Between the elbow hub and the front gear housing of a robot's forearm, whose 120 mm round faces stand 394 mm apart, a hollow link has to carry up to 1,000 N m of bending and 78 N m of twist. Each neighbour enters it with a spigot 112.9 mm across and 12 mm long, from which a 4 mm dowel stands out radially to 59.5 mm from the axis, its centre 4 mm from the face; the two dowels stand in line, and eight 5 mm studs on a 104 mm circle run through the inside and press the neighbours together with 56 kN. Drive tubes turn inside, dust and splashes strike the outside, and 300 are needed a year.

A round link with the same section all along is best cut from drawn tube: 6061-T6, 120 mm outside and 112 mm inside. That is flush with both neighbours and clears the studs by 1.5 mm. Only the ends are worked.

Each end is faced and bored to 113 mm for 13 mm, 1 mm deeper than the spigot, so the end faces meet and not the spigot's nose. A notch 4.04 mm wide and 6.5 mm long takes the dowel and sets the angle. It goes right through the wall, so a film of flange sealant on the spigots and end faces has to keep dust and splashes out.

Between their 0.3 mm chamfers the end faces have π/4 × (119.4² − 113.6²) = 1,060 mm², so the studs press them with 53 MPa. Bending of 1,000 N m changes that by about 33 MPa at the rim, and the joint stays shut. The sum, about 86 MPa before the notch's local effect, is well below the alloy's yield strength.

The outside is painted.

The part in CadQuery (millimetres):

```python
"""Forearm tube. Its axis is z; the end faces lie at z = 280, at the elbow hub, and at z = 674."""

import cadquery as cq

SLIP = 0.04
DOWEL_D = 4
FOREARM_D, FOREARM_BORE, TUBE_START, TUBE_END = 120, 112, 280, 674
SPIGOT_D = 113
SPIGOT_L = 12
NOTCH_L = 6.5

tube = (
    cq.Workplane("XY", origin=(0, 0, TUBE_START))
    .circle(FOREARM_D / 2)
    .circle(FOREARM_BORE / 2)
    .extrude(TUBE_END - TUBE_START)
    .faces(">Z").workplane(origin=(0, 0, TUBE_END)).hole(SPIGOT_D, SPIGOT_L + 1)
    .faces("<Z").workplane(origin=(0, 0, TUBE_START)).hole(SPIGOT_D, SPIGOT_L + 1)
    .faces("<Z or >Z").edges().chamfer(0.3)
)

# Dowel notches through the wall on the -x side, one at each end
NOTCH_START, NOTCH_END = -FOREARM_D / 2 - 4, 4 - FOREARM_BORE / 2
notch = cq.Workplane("XY").box(NOTCH_END - NOTCH_START, DOWEL_D + SLIP, NOTCH_L, centered=(False, True, False))

result = (
    tube
    .cut(notch.translate((NOTCH_START, 0, TUBE_START)))
    .cut(notch.translate((NOTCH_START, 0, TUBE_END - NOTCH_L)))
)
```
